A heat shrink tunnel blows hot air up through its belt from a tub below; 300 tubs a year. Datum: middle of the cabinet's top; x toward the infeed, y toward the back, z up, in mm.

- Stand on the cabinet (1466 x 520) and carry two rails, 534 over their outsides, undersides at z 119, reaching x -1257. Loaded, with the hood, they bring about 140 kg.
- House a chamber 1500 long, with a 165 °C air pan on six 7.1 posts at x 0 and ±357.5, y ±168.
- Take two end sheets, welded in between the walls: an upright one at the infeed, and at the exit a slope whose flat top bears the rails at z 119, out to x -865.
- Two 6 kg blower units, 182 across, enter from below at x ±357.5, on M8 bolts ±40, ±106 from their axes.
- Four heater banks, 256 x 70, slide out backward at x ±135.5 and ±579.5, z 59.5. Leads drop at y 244.5; cabinet air cools the terminals.
- M8 sensors: (-269.5, -110), (-445.5, 110), (445.5, -110).
- The hood slides down outside, 536 between its strips.

The tub ties cabinet and rails into one frame, yet must open below for blowers and behind for heaters. I fold it from one laser-cut sheet of 1.5 mm DC01, which needs no press tool at 300 a year. Powder coat follows welding.

The trough is 534 mm wide, flush with the rails, so the hood passes. Lips of 30 mm seat the rails and stiffen the wall above the ports. At the exit the walls run on 122 mm as tapered gussets. Their edges lie under the rails' corners, which are rounded to 6 mm, and don't touch them; the gussets carry the slope, whose flat top bears the rails and cuts their overhang from 507 to 392 mm.

The blower holes are 186 mm, 2 mm clear all round. Each outer port is 292 x 76 mm: 3 mm round a bank, and 15 mm more at each end to fix a cover. Two such ports only 271 mm apart would overlap, so the inner banks share one of 563 mm. Under each bank a 15 mm hole passes the leads, between two 60 x 5 mm air slots.

The model, in build123d:

```python
"""Tub. Origin: the middle of the underside. The sides run on as gussets under the rails at the exit."""

import math
from build123d import *

X, Y, Z = Vector(1, 0, 0), Vector(0, 1, 0), Vector(0, 0, 1)
SIDES = (-1, 1)
CUT = Mode.SUBTRACT
SHEET = 1.5
CLEAR = {3: 3.4, 4: 4.5, 5: 5.5, 6: 6.6, 8: 9, 12: 13}
STANDOFF = 7.1  # hole and body of an M5 clinch standoff
CAB_H = 196
CAB_Z = 361
VENT_L = 60
VENT_W = 5
TUB_L, TUB_W, TUB_H, TUB_NOSE, TUB_FLANGE = 1500, 534, 119, 122, 30
TUB_Z = CAB_Z + CAB_H
TUB_FLOOR_Z = TUB_Z + SHEET
TUB_BEND = 3
BOARD = 20
PAN_L = 1430
PAN_POST_Y = 168
BLOWER_XS = [s * PAN_L / 4 for s in SIDES]
BLOWER_HOLE = 186
BANK_OFFSET = 222
BANK_XS = [x + s * BANK_OFFSET for x in BLOWER_XS for s in SIDES]
BANK_PLATE = (256, 70)
BANK_PLAY = 3
PORT_LUG = (30, 20)
PORT_L = BANK_PLATE[0] + 2 * BANK_PLAY + PORT_LUG[0]
PORT_H = BANK_PLATE[1] + 2 * BANK_PLAY
TUB_PORTS = [(BANK_XS[0], PORT_L), (BANK_XS[3], PORT_L), (0, PORT_L + 2 * BANK_XS[2])]  # middle and length; the inner banks share one
HEATER_Z = TUB_FLOOR_Z + BOARD + PORT_H / 2
LEAD_Y, LEAD_GROMMET, PORT_VENT_X = 244.5, (15, 12), 45  # in the tub's floor under each bank: the leads' grommet (hole, bore) between two vents
NUT_PLATE_HOLE = 40
NUT_PLATE_Y = 106
SCROLL_OUTLET = (88, 110)
PROBE_AT = (BLOWER_XS[0] + SCROLL_OUTLET[0], -SCROLL_OUTLET[1])
PHIALS_AT = [(x + s * SCROLL_OUTLET[0], -s * SCROLL_OUTLET[1]) for x, s in zip(BLOWER_XS, SIDES)]
SENSORS_AT = [PROBE_AT, *PHIALS_AT]
PAN_POSTS = [(x, s * PAN_POST_Y) for x in (0, *BLOWER_XS) for s in SIDES]  # the pan is fast on the first two, and slides on the others


def rounds(axis, places, d, span, mode=Mode.ADD):
    """Cylinders along X, Y or Z over span; places are their other two coordinates, in the order x, y, z."""
    k = (X, Y, Z).index(axis)
    with Locations([Plane((*p[:k], sum(span) / 2, *p[k:]), z_dir=axis).location for p in places]):
        Cylinder(d / 2, abs(span[1] - span[0]), mode=mode)


def holes(axis, places, d, span):
    rounds(axis, places, d, span, CUT)


def outline(corners, radius=0):
    """A flat face through corners, which radius rounds."""
    face = Face(Wire.make_polygon([Vector(*c) for c in corners]))
    return face.fillet_2d(radius, face.vertices()) if radius else face


def folded(corners, t, bend=None):
    """The section of folded sheet. One face runs through corners and the metal lies on its left. The inside radius is a corner's third number, or bend, or t."""
    points = [Vector(*c[:2]) for c in corners]
    ways = [(b - a).normalized() for a, b in zip(points, points[1:])]
    edges = [Edge.make_line(points[k], points[k] + Z.cross(ways[k]) * t) for k in (0, -1)]
    for depth in (0, t):
        last = points[0] + Z.cross(ways[0]) * depth
        for corner, point, a, b in zip(corners[1:], points[1:], ways, ways[1:]):
            turn = math.atan2(a.cross(b).Z, a.dot(b))
            radius = math.copysign((*corner, bend or t)[2] + t * (turn > 0), turn)
            centre = point - a * radius * math.tan(turn / 2) + Z.cross(a) * radius
            start, middle, end = (centre + Z.cross(way) * (depth - radius) for way in (a, (a + b).normalized(), b))
            if (start - last).length > 1e-6:
                edges.append(Edge.make_line(last, start))
            edges.append(Edge.make_three_point_arc(start, middle, end))
            last = end
        edges.append(Edge.make_line(last, points[-1] + Z.cross(ways[-1]) * depth))
    return Face(Wire.combine(edges)[0])


BLOWER_SHAFTS = [(x, 0) for x in BLOWER_XS]
NUT_PLATES_AT = [(x, s * NUT_PLATE_Y) for x in BLOWER_XS for s in SIDES]
BLOWER_FIXINGS = [(x + s * NUT_PLATE_HOLE, y) for x, y in NUT_PLATES_AT for s in SIDES]

half, lip = TUB_W / 2, TUB_W / 2 - TUB_FLANGE
knee, bend = -TUB_L / 2, TUB_BEND + SHEET
gusset = [(knee, bend), (knee, TUB_H - bend - SHEET), (knee - SHEET, TUB_H - bend - SHEET), (knee - SHEET, TUB_H),
          (knee - TUB_NOSE, TUB_H), (knee - bend * TUB_NOSE / TUB_H, bend)]
with BuildPart() as tub:
    section = folded([(-lip, TUB_H), (-half, TUB_H), (-half, 0), (half, 0), (half, TUB_H), (lip, TUB_H)], SHEET, TUB_BEND)
    extrude(Plane.YZ * section, TUB_L / 2, both=True)
    for s in SIDES:
        extrude(Plane.XZ.offset(s * half) * outline(gusset), SHEET, dir=Y * s)
    with BuildSketch(Plane.XZ.offset(-half)):  # the heaters' ports
        for x, long in TUB_PORTS:
            with Locations((x, HEATER_Z - TUB_Z)):
                RectangleRounded(long, PORT_H, 2)
    extrude(amount=SHEET, mode=CUT)
    with BuildSketch(), Locations([(x, LEAD_Y) for x in BANK_XS]):
        Circle(LEAD_GROMMET[0] / 2)
        with GridLocations(2 * PORT_VENT_X, 0, 2, 1):
            SlotOverall(VENT_L, VENT_W)
    extrude(amount=SHEET, mode=CUT)
    holes(Z, BLOWER_SHAFTS, BLOWER_HOLE, (0, SHEET))
    holes(Z, BLOWER_FIXINGS + SENSORS_AT, CLEAR[8], (0, SHEET))
    holes(Z, PAN_POSTS, STANDOFF, (0, SHEET))

result = tub.part
```
